A robot vacuum's dust bin also carries the fan. Datum: the robot's centre, y forward, x to the right as seen from below; heights above the floor.

- It slides in from the rear, into a bay reaching x ±102.2 and y −54.8. Behind y −98 the sides flare 14 mm per 18, out to radius 164.2. It hangs on side walls 57 mm high; its underside is 10 mm up.
- The lid closes it 60 mm up. Its hinge pins (2 mm, y −56.9, height 12.8) enter outside x ±66.5. Its front plate seals at y −60, from x −98 to 66, and swings away to empty the dust.
- Fan: 72 mm across, axis 60, −100.5, 15 to 40 mm up, blowing rearward. Ears at 29.5, −131.5 and 87, −69, 28 mm up.
- Front contacts: 14 × 5 mm at x 80, height 52.
- Two 2 mm plates lie flush in the rim. The filter's frame covers the dust, on 2.5 mm pegs at −95, −74; −105.5, −116 and −39, −152. The fan's cover has 2.6 mm screws at the same places mirrored in x, on bosses 36.5 mm up.
- The lid's catches hook on at x ±103, y −81.
- From x −84 to 95 the roller's guard forms the underside ahead of the bin, from y −54 forward.
- Rear latch slider: 34 mm wide, 43 to 59 mm up, moving 3 mm down.
- 0.2 kg of dust, visible; falls of 0.8 m.
- 60,000 a year.

Owners will drop it and want to see the dust, so it is smoked polycarbonate with 2.5 mm walls.

A curved wall follows the fan and splits the inside: dust on one side, fan on the other. A box in the middle of the rear keeps dust off the latch. The dust side holds about 0.38 l, which the fan's place limits.

Dust leaves by an opening of 122 × 32.5 mm in the front wall, which the lid's front plate uncovers as it swings. The air leaves through 59 holes of 3 mm at the rear, 417 mm² in all.

Short rails along the top edges ride on the bay's walls, and a finger recess 60 mm wide under the rear edge gives a grip. Bosses on the floor carry the fan's ears.

Slides in the mould form the front opening, the vents with the latch's notch, and the hinge holes.

The part in build123d (millimetres):

```python
"""Bin body, drawn upside down: z runs downward and the floor lies at z = 96, so a height above the floor is 96 - z."""

import math
from functools import cache
from build123d import *

BIN_WALL = 2.5
DRAFT = 0.7
COVE = 1.2
RIB_COVE = 0.5
SEAM_GAP = 0.3
PILOT = 2.05
BOSS_D = 5.4
SEAM = 26.2  # top shell meets chassis
BELLY = 86
GROUND = 96  # where the floor is in use
R_BODY, R_RIM, RIM_Z, R_FLAT = 164.2, 163.6, 76, 141
R_RAMP, RAMP_FROM, RAMP_SLOPE = 107, 40, 0.125  # the belly rises toward the front between the side brushes
BAY_X, BAY_FRONT, BAY_KNEE, BAY_FLARE = 102.2, -54.8, -98, (14, -18)  # opening for the bin
RAIL_Z = 39  # the bin's rails ride on the bay's walls
BRUSH_X = 101
BRUSH_Y = 84
DOME_Z = 88
GUARD_X = (-84, 95)
BIN_FRONT = -60
BIN_RIM = 36
BIN_TOP = SEAM + SEAM_GAP
HINGE_Y, HINGE_Z, HINGE_X, HINGE_BORE = -56.9, 83.2, (51.5, 66.5), 1.99
GRIP_X, GRIP_Y, GRIP_Z = 30, -141.5, 77
RELEASE_X, RELEASE_Z, RELEASE_Y, RELEASE_TRAVEL = 17, (37, 53), -154, 3
RELEASE_BOX, RELEASE_SEAT, BOX_RIM = (19.5, -143), 72.5, 1.5  # the gasket bears on the box's rim too
VENT_D, VENT_PITCH, VENT_ROWS, VENT_X = 3, 5.4, (45, 49.7, 54.4, 59.1, 63.8), (39, 107)
FAN_AT = (60, -100.5)
FAN_EARS, FAN_EAR_Z = [(-30.5, -31), (27, 31.5)], 68  # from the fan's axis
DIVIDER_R, DIVIDER_X, DIVIDER_END = 43, 21, 32  # round the fan; x at the rear and at the front wall
COVER_SCREWS, COVER_SEAT = [(95, -74), (105.5, -116), (39, -152)], 59.5
DIVIDER_POST, DIVIDER_GUSSETS, GATE_AT, GATE_D, SPRUE_D = (21, -78), (135, 180, 215), (0, -106), 6, 4
LID_CATCH_X = 103
LID_CATCH_Y = -81
LID_CATCH_Z = 37.4
CHUTE_X = (-92, 30.2)
CHUTE_Z = (43, 75.5)
PEG_D = 2.5
PEG_L = 2.6
CONTACT_X = 80
CONTACT_Z = 44
CONTACT_SIZE = (14, 5)
ADD, CUT, KEEP = Mode.ADD, Mode.SUBTRACT, Mode.INTERSECT
SIDES = (1, -1)
ALONG_X = Plane(origin=(0, 0, 0), x_dir=(0, 1, 0), z_dir=(1, 0, 0))  # outlines in y, z; heights are x
ALONG_Y = Plane(origin=(0, 0, 0), x_dir=(1, 0, 0), z_dir=(0, -1, 0))  # outlines in x, z; heights are -y


def polar(radius, angle, centre=(0, 0)):
    return centre[0] + radius * math.cos(math.radians(angle)), centre[1] + radius * math.sin(math.radians(angle))


def both(places):
    """The places and their mirror images in x."""
    return [(s * x, y) for s in SIDES for x, y in places]


def outline(*corners):
    """A face through corners (x, y) or (x, y, corner radius)."""
    if sum(a[0] * b[1] - b[0] * a[1] for a, b in zip(corners, corners[1:] + corners[:1])) < 0:
        corners = corners[::-1]
    face = Face(Wire.make_polygon([c[:2] for c in corners]))
    for x, y, radius in (c for c in corners if len(c) > 2 and c[2] > 0):
        face = face.fillet_2d(radius, [face.vertices().sort_by_distance((x, y, 0))[0]])
    return face


def rectangle(xs, ys, radius=0):
    return outline((xs[0], ys[0], radius), (xs[1], ys[0], radius), (xs[1], ys[1], radius), (xs[0], ys[1], radius))


def disc(d, at=(0, 0)):
    return Face(Wire.make_circle(d / 2, Plane((*at, 0))))


def about(half, middle=0):
    return middle - half, middle + half


def grown(face, by):
    return Face(face.faces()[0].outer_wire().offset_2d(by, kind=Kind.INTERSECTION)) if by else face.faces()[0]


def drafted(face, z0, z1, draft=DRAFT):
    """The outline at z0, drawn to z1; it narrows on the way, or widens if the draft is negative."""
    solid = Solid.extrude(Pos(0, 0, z0) * face.faces()[0], (0, 0, z1 - z0))
    if draft:
        walls = [f for f in solid.faces() if abs(f.normal_at().Z) < 1e-6]
        solid = solid.draft(walls, Plane((0, 0, z0), z_dir=(0, 0, z1 - z0)), draft)
    return solid


def pad(face, z0, z1, draft=DRAFT, mode=ADD, on=Plane.XY):
    add([on * drafted(f, z0, z1, draft) for f in face.faces()], mode=mode)


def block(xs, ys, z0, z1, radius=0, draft=DRAFT, mode=ADD, on=Plane.XY):
    pad(rectangle(xs, ys, radius), z0, z1, draft, mode, on)


def boss(places, d, z0, z1, draft=DRAFT, mode=ADD, on=Plane.XY):
    """Round posts of diameter d at z0."""
    high = abs(z1 - z0)
    tip = d / 2 - high * math.tan(math.radians(draft))
    planes = [Plane((x, y, z0), x_dir=(0.6, 0.8, 0), z_dir=(0, 0, z1 - z0)) for x, y in places]
    add([on * (Solid.make_cone(d / 2, tip, high, p) if draft else Solid.make_cylinder(d / 2, high, p)) for p in planes], mode=mode)


def lathe(*corners, mode=ADD, start=-90, arc=360, at=(0, 0), on=Plane.XY):
    """Revolves a section of corners (r, z) or (r, z, corner radius)."""
    add(on * (Pos(*at) * Rot(0, 0, start) * Solid.revolve(Plane.XZ * outline(*corners), arc, Axis.Z)), mode=mode)


def steep_edges(shape, hollow=False):
    """Where two faces meet at over 30 degrees: the ridges, or the inside corners."""
    sides = {}
    for face in shape.faces():
        for edge in face.edges():
            sides.setdefault(edge, []).append((face.normal_at(edge @ 0.5), edge % 0.5))
    bends = {edge: pair[0][0].cross(pair[1][0]).dot(pair[0][1]) for edge, pair in sides.items() if len(pair) == 2}
    return ShapeList(edge for edge, bend in bends.items() if (-bend if hollow else bend) > 0.5)


def coved(solid, radius, where, hollow=False):
    """Rounds those steep edges whose middle passes the test."""
    return solid.fillet(radius, [edge for edge in steep_edges(solid, hollow) if where(edge @ 0.5)])


def wall_along(points, thick, z0, z1, draft=DRAFT):
    """A rib along a line of points."""
    add([drafted(Pos(*a) * Rot(0, 0, math.degrees(math.atan2(b[1] - a[1], b[0] - a[0]))) * rectangle((0, math.dist(a, b)), about(thick / 2)), z0, z1, draft)
         for a, b in zip(points, points[1:])])


@cache
def skin(t=0, fittings=True):
    """The underside and flanks, t inside their outer face."""
    with BuildPart() as body:
        lathe((0, SEAM - t), (R_BODY - t, SEAM - t), (R_RIM - t, RIM_Z - 0.65 * t, max(3.2 - t, COVE + 0.4)), (R_FLAT - 0.2 * t, BELLY - t), (0, BELLY - t))
        if fittings:
            lathe((R_RAMP, BELLY - t), (R_RAMP + 60, BELLY - t - 60 * RAMP_SLOPE), (R_RAMP + 60, GROUND), (R_RAMP, GROUND),
                  mode=CUT, start=RAMP_FROM, arc=180 - 2 * RAMP_FROM)
            for place in both([(BRUSH_X, BRUSH_Y)]):  # domes under the side brushes
                lathe((0, DOME_Z - t), (25.5 - t / 2, DOME_Z - t, 16 - t), (33 - t, 77.5 - t), (0, 77.5 - t), at=place, start=90)
    return body.part


def bay_zone(front=BAY_FRONT, t=0):
    """The plan of the bin's bay."""
    x, y = BAY_X + 2 * BAY_FLARE[0], BAY_KNEE + 2 * BAY_FLARE[1]
    return grown(outline((BAY_X, front), (BAY_X, BAY_KNEE), (x, y), (x, -190), (-x, -190), (-x, y), (-BAY_X, BAY_KNEE), (-BAY_X, front)), -t)


FAN_EAR_PLACES = [(FAN_AT[0] + x, FAN_AT[1] + y) for x, y in FAN_EARS]
PLATE_T = 2


def bin_outline(t=0):
    """The bin's plan at its rim, t inside it."""
    return grown(bay_zone(BIN_FRONT, 0.1), -t) & disc(2 * (R_BODY - 0.1 - t))


def fan_zone(t=0):
    """The fan's chamber, right of the divider, grown by t."""
    return disc(2 * (DIVIDER_R + t), FAN_AT) + outline((DIVIDER_X - t, FAN_AT[1]), (DIVIDER_END - t, FAN_AT[1]), (DIVIDER_END - t, -40), (150, -40), (150, -190), (DIVIDER_X - t, -190))


def release_zone(t=0):
    return rectangle(about(RELEASE_BOX[0] + t), (-190, RELEASE_BOX[1] + t))


def vent_places():
    count = int((VENT_X[1] - VENT_X[0]) / VENT_PITCH) + 1
    return [(VENT_X[0] + (k + row % 2 / 2) * VENT_PITCH, z) for row, z in enumerate(VENT_ROWS) for k in range(abs(row - 2) // 2, count - abs(row - 2) // 2 - row % 2)]


def bin_solid(t=0):
    with BuildPart() as body:
        add(skin(t, False))
        pad(grown(bay_zone(BIN_FRONT + 3, 0.1), -t), BIN_RIM - t, GROUND, 0.5, KEEP)
        block(about(110), (BIN_FRONT - 1.2 * t, 0), BELLY, BIN_RIM - 3, draft=-0.5 if not t else 0.5, mode=CUT)
        block(about(GRIP_X + t), (-190, GRIP_Y + t), GRIP_Z - t, GROUND, 6 + t, -4, CUT)  # finger recess
    return body.part


def release_notch():
    return drafted(rectangle(about(RELEASE_X + 0.25), (-170, -158)), RELEASE_Z[1] + RELEASE_TRAVEL, BIN_RIM, -0.5)


def front_openings():
    """The chute, and the window of the fan's contacts."""
    with BuildPart() as openings:
        block(CHUTE_X, CHUTE_Z, -BIN_FRONT - 1, -BIN_FRONT + 4, 2, 0, on=ALONG_Y)
        block(about(CONTACT_SIZE[0] / 2, CONTACT_X), about(CONTACT_SIZE[1] / 2, CONTACT_Z), -BIN_FRONT - 1, -BIN_FRONT + 4, 0, 0, on=ALONG_Y)
    return openings.part


def vents():
    """Exhaust holes on the fan's side; on the dust side the same pattern is blind."""
    reach = lambda x, deep: math.sqrt((R_RIM - deep) ** 2 - (abs(x) + VENT_D / 2) ** 2)
    holes = [(x, z, reach(x, BIN_WALL + 0.2)) for x, z in vent_places()] + [(-x, z, reach(x, -0.1)) for x, z in vent_places()]
    return [ALONG_Y * drafted(disc(VENT_D, (x, z)), 170, end, 0) for x, z, end in holes]


FRAME_POSTS = [(-x, y) for x, y in COVER_SCREWS]


def bin_rooms():
    """For the dust, the fan and the release; the divider and the release's box stand between them."""
    inside, reach = bin_solid(BIN_WALL), lambda plan, draft: drafted(plan, BELLY, BIN_TOP, draft)
    rooms = inside - reach(fan_zone(1.2), 0.5) - reach(release_zone(2.4), 0.5), inside & reach(fan_zone(-1.2), -0.5), inside & reach(release_zone(), -0.5)
    at_grip = lambda point: GRIP_X - 7 < abs(point.X) < GRIP_X + 4 and point.Y < GRIP_Y + 3.5  # the flanks of the finger recess run out in the slope
    return [coved(room.solid(), COVE, lambda point: point.Z > BIN_RIM and not at_grip(point)) for room in rooms]


y, z = HINGE_Y, HINGE_Z
with BuildPart() as body:
    add(coved(bin_solid().solid(), COVE, lambda point: abs(point.Y - BAY_KNEE) < 1, hollow=True))  # where its sides flare
    add(bin_rooms(), mode=CUT)
    with BuildPart() as ribs:  # bosses and ribs, on the floor
        block(about(R_BODY), (-R_BODY, 0), BELLY, BELLY - BIN_WALL, draft=0)
        boss(FAN_EAR_PLACES, BOSS_D, BELLY, FAN_EAR_Z)
        boss([DIVIDER_POST], 4.5, BELLY, 76)
        with Locations((-27, 0)), GridLocations(10, 0, 11, 1):
            block(about(0.6), (BIN_FRONT - 7, BIN_FRONT), BELLY, 76)
        knee = (-86, BIN_FRONT - 7)
        wall_along([(DIVIDER_END, BIN_FRONT - 7), knee], 1.2, BELLY, 76)
        fillet(steep_edges(ribs.part, True), RIB_COVE)
        wall_along([knee, FRAME_POSTS[0]], 1.2, BELLY, 76)
        boss(COVER_SCREWS, BOSS_D, BELLY, COVER_SEAT, 0.6)
        boss(FRAME_POSTS, 4.5, BELLY, BIN_RIM + PLATE_T + PEG_L, 0.6)  # the filter frame pushes onto these
        boss(FRAME_POSTS, PEG_D, BIN_RIM + PLATE_T + PEG_L, BIN_RIM + PLATE_T + 0.1, 0)
        with Locations((0, -80)), GridLocations(2 * BAY_X - 4, 11, 2, 4):
            block(about(2), about(0.6), BELLY, 78)
        for s in SIDES:
            block(about(0.6, s * (BAY_X - 4.2)), (BAY_KNEE + 1, BIN_FRONT - 1), BELLY, 78)
            block(about(0.6, s * COVER_SCREWS[2][0]), (-R_BODY, COVER_SCREWS[2][1]), BELLY, 66)
        for angle in DIVIDER_GUSSETS:
            wall_along([polar(r, angle, FAN_AT) for r in (DIVIDER_R, DIVIDER_R - 4)], 1.2, BELLY, 78)
        add(bin_solid(0.8), mode=KEEP)
    with BuildPart():  # rails, hinge cheeks, floor lips, and the well for the release's screw
        for s in SIDES:
            for ys in ((BAY_KNEE, LID_CATCH_Y - 5.5), (LID_CATCH_Y + 13, BIN_FRONT - 1)):
                block((s * (BAY_X - 1), s * (BAY_X + 3)), ys, BIN_RIM, RAIL_Z - 0.25, 0, 0)
            x, top = LID_CATCH_X + 0.6, LID_CATCH_Z  # barb for the lid's catch
            pad(outline((s * (BAY_X - 1), BIN_RIM), (s * (x - 0.9), BIN_RIM), (s * x, top - 0.4), (s * x, top), (s * (BAY_X - 1), top)), *about(2, -LID_CATCH_Y), 0, on=ALONG_Y)
            pad(outline((BIN_FRONT - 1, BELLY - 0.2), (y + 2.4, BELLY - 0.2, 2), (y + 2.4, z - 2.6, 2), (BIN_FRONT - 1, z - 2.6)),
                s * (HINGE_X[1] + 0.25), s * (HINGE_X[1] + 4.25), 0, on=ALONG_X)
        for xs in ((-BAY_X + 0.6, GUARD_X[0] - 1), (GUARD_X[1] + 1, BAY_X - 0.6)):
            block(xs, (BIN_FRONT - 1, BAY_FRONT - 0.05), BELLY, BELLY - 1.6, 0, 0)
        boss([(0, RELEASE_Y)], 12.4, GRIP_Z - 1, RELEASE_SEAT - 1.8)
    with BuildPart(mode=CUT):
        boss(FAN_EAR_PLACES, PILOT, FAN_EAR_Z, FAN_EAR_Z + 8, 0)
        for place in COVER_SCREWS:
            boss([place], PILOT + 0.05, COVER_SEAT, COVER_SEAT + 13, 0.5)
        pad(bin_outline(1.2) - release_zone(BOX_RIM), BIN_RIM, BIN_RIM + PLATE_T, 0)  # rebate for filter frame and fan cover
        lathe((SPRUE_D / 2, BELLY), (GATE_D / 2, BELLY), (GATE_D / 2 - 0.3, BELLY - 0.3), (SPRUE_D / 2 + 0.3, BELLY - 0.3), at=GATE_AT)  # ring round the gate's scar
        boss([(0, RELEASE_Y)], 9.6, GRIP_Z, RELEASE_SEAT, 5)
        boss([(0, RELEASE_Y)], 5.8, RELEASE_SEAT, RELEASE_SEAT - 1.8, 0)
        add([release_notch(), front_openings()])
        for s in SIDES:
            boss([(y, z)], HINGE_BORE, s * HINGE_X[1], s * (HINGE_X[1] + 5), 0, on=ALONG_X)
    add(vents(), mode=CUT)

result = body.part
```
